The hot furnace of a laboratory analyzer stands in a housing whose front must come off for service, let the cooling air out and keep fingers away; 150 fronts are needed a year. With widths and depths from the housing's middle and heights from the bench, the fixed shell is 360 mm wide and ends 66 mm in front of the middle, and the rim above it, underside at 390.5, has its front face at 109 and corners of 28 mm radius. Four lugs, 24 mm wide and 3.4 mm thick, will be welded to the inside at ±130 with their tops at 44 and 390.5; the front drops 10 mm to unhook and is then drawn forward, and its openings should at least match the fan's 92 cm².

One sheet can make the face and both corners, so there is no joint in sight. I take 1.52 mm DC01, cut the slots by laser while it is flat, roll the corners to the rim's 28 mm radius and powder coat it only after the lugs are welded in, since the welds need bare steel and would burn the coat. The side returns end 0.5 mm short of the shell.

The lower edge is at 40, which just hides the lower lugs, whose undersides are at 40.6. It still clears the bench by 30 mm when the cover drops to unhook. The upper edge is at 389, 1.5 mm under the rim.

There are 154 slots of 25 x 2.5 mm, in seven rows of 22. Each opens 61 mm², so together they give 94 cm². At 2.5 mm wide they stop a finger, and the 6.6 mm webs between them keep the face stiff.

The part in build123d (millimetres):

```python
"""Front cover."""

from build123d import *

X, Y, Z = Vector(1, 0, 0), Vector(0, 1, 0), Vector(0, 0, 1)
SKIN = 1.52
GAP = 1.5
HOUSE_W = 360
HOUSE_D = 218
HOUSE_R, HOUSE_SEAM, COVER_Z = 28, -66, 40
RIM_Z = 390.5
SLOT_L, SLOT_W, SLOT_PITCH = 25, 2.5, 9.1
FRONT_SLOTS, FRONT_ROW_PITCH, FRONT_ROWS_Z = (22, 7), 38.2, 244


def prism(corners, z0, z1, mode=Mode.ADD):
    """An outline of (x, y) or (x, y, radius) corners, extruded."""
    with BuildSketch(Plane.XY.offset(z0)) as outline:
        Polygon(*[c[:2] for c in corners], align=None)
        for x, y, radius in [c for c in corners if len(c) == 3]:
            fillet(outline.vertices().sort_by_distance((x, y, 0))[0], radius)
    extrude(outline.sketch, amount=z1 - z0, dir=Z, mode=mode)


def folded(line, t, z0, z1):
    """Sheet folded along a line of (x, y) ends and (x, y, radius) corners; the metal lies to the left of the line."""
    ways = [(Vector(*b[:2]) - Vector(*a[:2])).normalized() for a, b in zip(line, line[1:])]
    other = []
    for corner, before, after in zip(line, ways[:1] + ways, ways + ways[-1:]):
        p = Vector(*corner[:2]) + Z.cross(before if len(corner) == 2 else before + after) * t
        other.append((p.X, p.Y) if len(corner) == 2 else (p.X, p.Y, corner[2] - t * before.cross(after).Z))
    prism(line + other[::-1], z0, z1)


def slots(plane, size, pitch, count, t, upright=True):
    """A field of oblong slots, cut t deep from the plane."""
    with BuildSketch(plane) as field:
        with GridLocations(*pitch, *count):
            SlotOverall(*size, rotation=90 if upright else 0)
    extrude(field.sketch, amount=-t, mode=Mode.SUBTRACT)


x, y, seam = HOUSE_W / 2, -HOUSE_D / 2, HOUSE_SEAM - 0.5
with BuildPart() as cover:
    folded([(-x, seam), (-x, y, HOUSE_R), (x, y, HOUSE_R), (x, seam)], SKIN, COVER_Z, RIM_Z - GAP)
    slots(Plane(origin=(0, y, FRONT_ROWS_Z), x_dir=X, z_dir=-Y), (SLOT_L, SLOT_W), (SLOT_PITCH, FRONT_ROW_PITCH), FRONT_SLOTS, SKIN)

result = cover.part
```
